Lower guide, seal carrier and end stop of a lifting cylinder. Datum: the barrel's lower mouth, up positive.

- Barrel: 180 bore, outside 230, M190x3 inside over the first 27, then a relief to 33.
- Ram: 160, chromed, stroke 200. Fully out, the underside of its head is 142 up; the head guides the next 55 in the barrel.
- Seals to house: rod seal 160 x 175 x 12, wiper 160 x 172 x 7, O-ring 174 x 3.5 with one 1.4 back-up ring.
- Oil: 13 MPa working, 20 MPa from the pump, 22 MPa in shocks. Normal work ends 50 short of the stop.
- Braking forces tilt the ram with up to 32 kN m at full lift.
- Below the mouth there is 38 of height inside a 248 cup, open to water and grit.
- 80 a year.

A guide that rubs on chrome calls for bronze; cast tube, turned, wastes less than half as much as solid bar, but the wide head still costs some 20 of the tube's 32 kg in swarf. The body reaches 142 up, exactly where the ram's head stops. With the head it makes a guide 197 long, so 32 kN m press its edges with 6M / (160 x 197²) = 31 MPa.

The rod seal and wiper sit below the guide, in a 30 high head that leaves 8 to the cup's floor. The O-ring groove lies above the thread, so the thread stays out of the oil. Its 6.2 width also takes the back-up ring.

If the pump drives the ram onto the stop, 20 MPa on the 180 bore is 509 kN. The thread, engaged over about 20, sees some 58 MPa in shear. The wall at the O-ring groove sees 135 MPa, which is the tight spot, so the stop is for faults only. Two 12 holes below take a pin wrench.

The part in CadQuery (millimetres):

```python
"""Gland. Lower guide of the ram, with O-ring, rod seal and wiper; its shoulder is at z = 0."""

import cadquery as cq

HEIGHT = 970
STROKE, PICK_UP, CARRIED = 200, 75, 25  # the vehicle meets its load 75 up, and carries it 25 higher, at mid-stroke
RAISED = PICK_UP + CARRIED
CLEARANCE = 170  # under the lowered body
FRAME_Z = CLEARANCE + RAISED
DECK_T = 100
SKIN_T = 20
WEB_H = HEIGHT - CLEARANCE - DECK_T - SKIN_T
SEAT_T = 80
CUP_Z = 395
CUP_FLOOR_T = 45
RAM_Z = CUP_Z + CUP_FLOOR_T
RAM_D = 160
RAM_L = 380
BARREL_D = 230
BARREL_BORE = 180
BARREL_THREAD = 190
BARREL_THREAD_L = 27
RELIEF_W = 6
BARREL_FLANGE_T = 40
BARREL_FLANGE_UP = 252
SEAT_Z = FRAME_Z + WEB_H - SEAT_T
BARREL_Z = SEAT_Z - BARREL_FLANGE_T - BARREL_FLANGE_UP
GLAND_HEAD, GLAND_L = 30, RAM_Z + RAM_L - STROKE - (BARREL_Z - RAISED)  # the ram's head meets the gland at full lift
ORING_GROOVE_D = 174.4
ORING_GROOVE_W = 6.2
GLAND_ORING_UP = 52
ROD_SEAL_D, ROD_SEAL_W, ROD_SEAL_UP = 175, 12, -14
WIPER_D = 172
WIPER_W = 7
WIPER_UP = -26
WIPER_LAND_D = 167
WRENCH_PCD = 200
SIGNS = (-1, 1)


def pair(span, at=(0, 0)):
    return [(at[0] + i * span / 2, at[1]) for i in SIGNS]


def section(*points):
    """Half section of a turned piece from (diameter, z) corners; a third number chamfers the corner."""
    spots, outline = [cq.Vector(p[0] / 2, p[1]) for p in points], []
    for k, (point, spot) in enumerate(zip(points, spots)):
        beside = spots[k - 1], spots[(k + 1) % len(spots)]
        outline += [spot + (other - spot).normalized() * point[2] for other in beside] if len(point) > 2 else [spot]
    return cq.Workplane("XZ").polyline(outline).close()


def groove(d, floor, z, width):
    """Corners of a groove, going up."""
    return [(d, z), (floor, z), (floor, z + width), (d, z + width)]


pilot = BARREL_BORE - 0.05
gland = section(
    (WIPER_LAND_D, -GLAND_HEAD, 1),
    (BARREL_D, -GLAND_HEAD, 2),
    (BARREL_D, 0),
    (BARREL_THREAD - 4.5, 0),
    (BARREL_THREAD - 4.5, RELIEF_W),
    (BARREL_THREAD, RELIEF_W),
    (BARREL_THREAD, BARREL_THREAD_L + 1, 2),
    (pilot, BARREL_THREAD_L + 1),
    *groove(pilot, ORING_GROOVE_D, GLAND_ORING_UP, ORING_GROOVE_W),
    (pilot, GLAND_L, 1.5),
    (RAM_D, GLAND_L, 1),
    *groove(RAM_D, ROD_SEAL_D, ROD_SEAL_UP, ROD_SEAL_W + 1)[::-1],
    *groove(RAM_D, WIPER_D, WIPER_UP, WIPER_W)[:0:-1],
    (WIPER_LAND_D, WIPER_UP),
).revolve(360, (0, 0), (0, 1))
wrench_holes = (
    cq.Workplane("XY", origin=(0, 0, -GLAND_HEAD))
    .pushPoints(pair(WRENCH_PCD))
    .circle(12 / 2)
    .extrude(12)
)

result = gland.cut(wrench_holes)
```
